- Keeps silicon dust and oil from the upright rails, ball screw and glass scale of a milling head. One is needed on each side, 60 a year.
- Datum, mm: x outward from the saddle's middle, y from the machine's rear wall, z from the bench.
- The saddle's side is x 66. Two standoffs on it end at x 86, y 198, z 407/497, with M3 threads.
- A slide, x up to 66, front face y 232, moves 50 up and down; a clamp on its face also reaches x 66.
- Inside must fit a read head reaching x 83 and y 232, and on the opposite side a spring anchor reaching x 84.
- A bellows' foot plate closes the bottom: x up to 85, y 174.5–231, z 374–376. Its folds, equally wide, rise from there to the slide at y 221–231 and move with it.
- Another bellows folds behind, up to y 172.
- The hood's wall comes as near as x 123.
- No load but its own weight.

The cover bridges the open side between saddle and slide without touching anything that moves. A channel of 1.5 mm 5052 does this with two folds. It is laser cut, folded and anodised.

Its web lies on the standoffs, so the inside reaches x 86. That clears the read head by 3 mm, the spring anchor by 2 mm, and the foot plate and its moving folds by 1 mm.

The rear flange starts at y 172.5, half a millimetre in front of the bellows behind. Its inner face, at y 174, clears the foot plate by 0.5 mm, and the bend clears the plate's corner by 0.4 mm. The front flange has its inner face at y 232.5, half a millimetre ahead of slide and read head. Both flanges end at x 66.5, so the front one also passes the clamp by 0.5 mm. These narrow gaps keep out most dust from below and add no friction to the head's feed; the top stays open.

The channel is 156 mm long and starts at z 374, level with the foot plate's underside. Its two holes lie 45 mm above and below its middle, so one piece turned over fits either side.

The part in FreeCAD (millimetres):

```python
"""Z way cover. A channel on each side of the saddle; with the slide and its bellows they box in the Z rails, the screw and the scale.
The origin lies on the saddle's side, at x 66, y 198, z 452 of the brief. Here x points to the machine's front, y up and z outward;
UP and FRONT below name the program's own z and y. For the other side the piece is turned over."""

import FreeCAD as App
import Part
from FreeCAD import Vector

UP = Vector(0, 0, 1)
FRONT = Vector(0, 1, 0)
BOTH = (-1, 1)
CLEAR = {2.5: 2.9, 3: 3.4, 4: 4.5, 5: 5.5, 6: 6.6, 8: 9}
BEAM_PAD_Y = 116
AXIS_H = 22
NUT_H = 24
PLATE_T = 12
SADDLE_Y = BEAM_PAD_Y + AXIS_H + NUT_H
SLIDE_Y = SADDLE_Y + PLATE_T + AXIS_H + NUT_H
SLIDE_FACE = SLIDE_Y + PLATE_T
PLEAT_H = 10
Z_COVER_T, Z_COVER_L, Z_COVER_ROOM, Z_COVER_GAP, Z_COVER_PITCH = 1.5, 156, 20, 0.5, 90  # ROOM: beside the saddle; GAP: to the slide


def along_y(corners, y0, y1):
    """Extrudes an outline drawn in x and z."""
    points = [Vector(x, y0, z) for x, z in corners]
    return Part.Face(Part.makePolygon(points + points[:1])).extrude(FRONT * (y1 - y0))


def bends(shape, z):
    """The edges along the whole cover at height z."""
    return [e for e in shape.Edges if abs(e.Length - Z_COVER_L) < 1e-4 and abs(e.CenterOfMass.z - z) < 1e-4]


y, web = SLIDE_Y - 22, Z_COVER_ROOM + Z_COVER_T  # y: the standoffs, from the machine's rear wall; web: its outer face, from the saddle's side
rear, front = SADDLE_Y + PLEAT_H + Z_COVER_GAP - y, SLIDE_FACE + Z_COVER_GAP + Z_COVER_T - y

cover = along_y([
    (rear, Z_COVER_GAP),
    (rear, web),
    (front, web),
    (front, Z_COVER_GAP),
    (front - Z_COVER_T, Z_COVER_GAP),
    (front - Z_COVER_T, web - Z_COVER_T),
    (rear + Z_COVER_T, web - Z_COVER_T),
    (rear + Z_COVER_T, Z_COVER_GAP),
], -Z_COVER_L / 2, Z_COVER_L / 2)
cover = cover.makeFillet(2 * Z_COVER_T, bends(cover, web))
cover = cover.makeFillet(Z_COVER_T, bends(cover, web - Z_COVER_T))

for j in BOTH:
    base = Vector(0, j * Z_COVER_PITCH / 2, web - Z_COVER_T - 1)
    cover = cover.cut(Part.makeCylinder(CLEAR[3] / 2, Z_COVER_T + 2, base, UP))

result = cover
Part.show(result)
```
